Inside a two-stroke air cylinder, a sliding sleeve carries a piston on a 25 mm rod. This part closes the sleeve's front end round the rod. Distances run forward from a shoulder in the sleeve, where its 105 mm bore widens to a 110 mm seat. The bore opens from 110 to 112 mm between 8.5 and 11.5 mm. A snap ring, 107 mm inside, stands at 14 mm.

With the sleeve forward, this part must meet a fixed wall at 25 mm and so set the stroke; it then takes 6.5 kN, or 8.2 kN at 6.9 bar. While return air inside the sleeve drives the piston back, this rises to as much as 11 kN, or 13.8 kN at 6.9 bar. The same air also pushes it onto the ring with 5 kN. Behind the shoulder the piston comes to 14 mm, and 6 mm air holes in the sleeve's wall, 7 mm back, must stay open. 300 a year.

It is a seal carrier and a stop in one, so rim, grooves and bore are turned in one chucking from a 6061-T6 billet.

The disc is 14 mm thick and fills the space between shoulder and snap ring. It is 109.9 mm across in the seat, with a rim of 111.7 mm over its last 2 mm, to bear broadly on the ring. The outer O-ring's groove lies from 3 to 7.8 mm, wholly in the 110 mm seat and behind the cone that squeezes the ring as it goes in.

A boss 60 mm across reaches to 25 mm and meets the wall. At 13.8 kN its face sees less than 7 MPa.

The bore is 25.4 mm and does not guide the rod. Its 31.2 mm groove squeezes a 3.5 mm O-ring by 11%, since it slides. A 50 mm hub stands 13 mm back, 1 mm short of the piston, and leaves the air holes open.

CAD program (build123d, mm):

```python
"""Sleeve flange."""

from collections import namedtuple
from functools import cache
from math import radians, tan
from build123d import *

Round = namedtuple("Round", "start outside inside edge", defaults=((), 0.5))
DRILL_POINT, REAM_SHORT = 0.5 / tan(radians(59)), 0.5
SLIDING_GLAND = 6.2
SEAL_WIDTH = 4.8
ROD_D = 25
SEPARATOR_X = -413
SLEEVE_X = -548
ROD_SEAL_ROOT = ROD_D + SLIDING_GLAND
ROD_CLEAR = ROD_D + 0.4
FLANGE_Z = 110
FLANGE_T = 14
FLANGE_HUB = 13
INSERT_D = 109.9
INSERT_SEAL_ROOT = 104.3
RING_BORE = 112
RIM_D = RING_BORE - 0.3
RIM_T = 2
FLANGE_SEAL_Z, FLANGE_BOSS = (FLANGE_T - SEAL_WIDTH) / 2, SEPARATOR_X - SLEEVE_X - FLANGE_Z  # the boss meets the fixed wall and so sets the stroke
FLANGE_LAND = 3  # the outer seal lies so far from the shoulder, wholly behind the lead-in
SLEEVE_FLANGE = Round(-FLANGE_HUB, [(50, 0), (INSERT_D, FLANGE_LAND), (INSERT_SEAL_ROOT, FLANGE_LAND + SEAL_WIDTH), (INSERT_D, FLANGE_T - RIM_T), (RIM_D, FLANGE_T), (60, FLANGE_BOSS)],
                      [(ROD_CLEAR, FLANGE_SEAL_Z), (ROD_SEAL_ROOT, FLANGE_SEAL_Z + SEAL_WIDTH), (ROD_CLEAR, FLANGE_BOSS)])


def next_to(steps, k, n):
    """The diameter that step n has where it meets step k."""
    return steps[n][2] if n < k and len(steps[n]) > 2 else steps[n][0]


def is_groove(steps, k, way):
    """Whether step k lies between two that stand further out of the metal; way is 1 outside, -1 inside."""
    return 0 < k < len(steps) - 1 and len(steps[k]) == 2 and all(way * (next_to(steps, k, n) - steps[k][0]) > 0 for n in (k - 1, k + 1))


def flank(start, steps, edge, way):
    """Corners (radius, z) along one side of a turned piece, with its chamfers; grooves and cones keep sharp edges."""
    points = []
    for k, (d, end, *cone) in enumerate(steps):
        for across, z, n, inward in ((d, steps[k - 1][1] if k else start, k - 1, 1), (cone[0] if cone else d, end, k + 1, -1)):
            if cone or not d:
                size = 0
            elif not 0 <= n < len(steps):
                size = edge
            else:
                size = 0 if is_groove(steps, n, way) else min(edge, max(way * (d - next_to(steps, k, n)) / 4, 0))
            points += [(d / 2 - way * size, z), (d / 2, z + inward * size)][::inward] if size else [(across / 2, z)]
    return list(dict.fromkeys(points))


def half_section(piece):
    """The sketch that a turned piece is revolved from."""
    inside = piece.inside or [(0, piece.outside[-1][1])]
    with BuildSketch(Plane.XZ) as sketch:
        Polygon(*flank(piece.start, piece.outside, piece.edge, 1), *flank(piece.start, inside, piece.edge, -1)[::-1], align=None)
    return sketch.sketch


@cache
def hole_shape(d, depth, thread, sink, ream):
    wide, deep = (thread[0], thread[2]) if thread else (ream, depth - REAM_SHORT) if ream else (d, depth)
    mouth = [(sink / 2, -1), (sink / 2, 0), (wide / 2, (sink - wide) / 2)] if sink else [(wide / 2, -1)]
    with BuildPart() as hole:
        with BuildSketch(Plane.XZ):
            Polygon((0, -1), *mouth, *([(wide / 2, deep), (d / 2, deep)] if wide > d else []), (d / 2, depth), (0, depth + d * DRILL_POINT), align=None)
        revolve(axis=Axis.Z)
    return hole.part


def drill(holes):
    """Drills, reams and taps the piece that is being built."""
    add([Plane(h.at, z_dir=h.along).location * hole_shape(*h[2:]) for h in holes], mode=Mode.SUBTRACT)


piece = SLEEVE_FLANGE
holes = ()

with BuildPart() as part:
    revolve(half_section(piece), Axis.Z)
    if holes:
        drill(holes)

result = part.part
```
